Positions are in mm behind the tip.

- Job: the turning point of a lathe centre. It enters 60° centre holes and bored ends up to 20 mm, and must stand regrinding.
- Load: 3.9 kN endwise; 1.96 kN sideways at 5.6; up to 3,000 rpm.
- Cap bore 26.5 mm, at 32.2–33.9, not touching.
- Seal for a 26 mm shaft, at 33.9–40.9.
- Ball bearing, 20 mm bore, 0.6 mm corner radius, at 41.2–57.2, 0.01 mm tight. Its inner ring takes the thrust from the spindle.
- Spacer, 20.1 mm bore, at 57.2–58.7.
- Thrust washer, 20 mm bore, at 58.7–61.7, tight.
- Fixed washer, 21 mm bore, at 65.7–68.7, not touching.
- Housing passage, 17.5 mm, at 68.7–102.2, not touching.
- Needles running directly on a 12 mm journal, at 104.2–114.2; free space behind them to 117.
- Quantity: 10,000 a year.

Needles rolling directly on the steel call for about 60 HRC, and regrinding calls for hardness all the way through. That points to 100Cr6, turned from bar, through-hardened and ground.

The 60° cone grows to a 26 mm cylinder, which is also the seal's track. It ends in a shoulder at 41.2 that pushes on the ball bearing's inner ring. An undercut 0.3 mm deep lets the wheel run clear at the end of the journal. Its 0.8 mm root radius climbs the shoulder to 21.0 mm, just inside the ring's flat face, which starts at 21.2 mm.

The 20.01 mm journal grips bearing and thrust washer and stops at 64.2. A 20° cone then drops to a 16.5 mm neck, 0.5 mm clear of the passage all round. The 12 mm tail has 11 mm of full diameter for 10 mm of needles, and a 15° lead-in to enter them. A small 60° centre hole in the tail supports it for grinding. A bare cone would end in a point 2.6 mm deep, where the grinding centre's tip can bottom before its flanks seat. So a 1.25 mm pilot bore, as a common centre drill leaves, runs to 3 mm from the end face, 0.4 mm beyond that point, and ends in a drill point.

The model, in build123d:

```python
"""Spindle."""

from math import radians, tan
from build123d import *

LENGTH = 160.2
BALL_ID = 20
NEEDLE_ID = 12
NEEDLE_W = 10
JOURNAL_FIT = 0.01
LEAD_ANGLE = 15  # of the tail's lead-in and the undercut's run-out
HEAD_L = 38
TAPER_IN = 81
TAPER_OUT = 5
BODY_L = HEAD_L + TAPER_OUT + TAPER_IN
SPIGOT_L = 5
BALL_Z = SPIGOT_L
NEEDLE_Z = 68
POINT_ANGLE, NOSE_D = 60, 26  # for centre holes to DIN 332
TIP_D = 0.2  # a land in place of a needle-sharp tip
CHAMFER = 0.5  # the shoulder touches the inner ring only
UNDERCUT_W, UNDERCUT_DEPTH, UNDERCUT_R = 2.5, 0.3, 0.8  # DIN 509 E
JOURNAL_L, NECK_D, STEP_ANGLE = 23, 16.5, 20
TAIL_L, TAIL_LEAD = 12.5, 1.5
CENTRE_D, CENTRE_ANGLE = 3, 60  # centre hole in the tail
PILOT_D, PILOT_DEPTH, PILOT_POINT = 1.25, 3, 120  # its pilot bore, from the end face; clears the grinding centre's tip
BODY_X = LENGTH - BODY_L
SHOULDER_X = BODY_X + BALL_Z
SPINDLE_L = BODY_X + NEEDLE_Z + NEEDLE_W + TAIL_LEAD
POINT_L = (NOSE_D - TIP_D) / 2 / tan(radians(POINT_ANGLE / 2))
JOURNAL_D = BALL_ID + JOURNAL_FIT
TAIL_D = NEEDLE_ID
JOURNAL_END, TAIL_X = SHOULDER_X + JOURNAL_L, SPINDLE_L - TAIL_L
UNDERCUT_D = JOURNAL_D - 2 * UNDERCUT_DEPTH


def cone_l(big, small, angle=LEAD_ANGLE):
    """The length of a cone between two diameters, at that angle a side."""
    return (big - small) / 2 / tan(radians(angle))


def flare(length):
    """By how much a lead-in of that length changes the diameter."""
    return 2 * length * tan(radians(LEAD_ANGLE))


CENTRE_END = SPINDLE_L - cone_l(CENTRE_D, PILOT_D, CENTRE_ANGLE / 2)
PILOT_END = SPINDLE_L - PILOT_DEPTH
UNDERCUT_END = SHOULDER_X + UNDERCUT_W - cone_l(JOURNAL_D, UNDERCUT_D)
NECK_X, NECK_END = JOURNAL_END + cone_l(JOURNAL_D, NECK_D, STEP_ANGLE), TAIL_X - cone_l(NECK_D, TAIL_D, STEP_ANGLE)


def turn(*outline, mode=Mode.ADD):
    """Revolves an outline of (diameter, z) about z."""
    with BuildSketch(Plane.XZ) as section:
        Polygon(*[(d / 2, z) for d, z in outline], align=None)
    revolve(section.sketch, Axis.Z, mode=mode)


def rim(piece, d, z):
    """The round edge of diameter d at z."""
    circles = piece.edges().filter_by(GeomType.CIRCLE)
    return min(circles, key=lambda e: abs(2 * e.radius - d) + abs(e.arc_center.Z - z))


with BuildPart() as spindle:
    # Point, seal land and shoulder
    turn((0, 0), (TIP_D, 0), (NOSE_D, POINT_L), (NOSE_D, SHOULDER_X), (0, SHOULDER_X))
    chamfer(rim(spindle, NOSE_D, SHOULDER_X), CHAMFER)
    # Undercut, main journal, neck and tail journal with its lead-in
    turn((0, SHOULDER_X), (UNDERCUT_D, SHOULDER_X), (UNDERCUT_D, UNDERCUT_END),
         (JOURNAL_D, SHOULDER_X + UNDERCUT_W), (JOURNAL_D, JOURNAL_END), (NECK_D, NECK_X), (NECK_D, NECK_END),
         (TAIL_D, TAIL_X), (TAIL_D, SPINDLE_L - TAIL_LEAD), (TAIL_D - flare(TAIL_LEAD), SPINDLE_L), (0, SPINDLE_L))
    fillet(rim(spindle, UNDERCUT_D, SHOULDER_X), UNDERCUT_R)
    # Centre hole, with its pilot bore
    turn((0, SPINDLE_L), (CENTRE_D, SPINDLE_L), (PILOT_D, CENTRE_END), (PILOT_D, PILOT_END),
         (0, PILOT_END - cone_l(PILOT_D, 0, PILOT_POINT / 2)), mode=Mode.SUBTRACT)

result = spindle.part
```
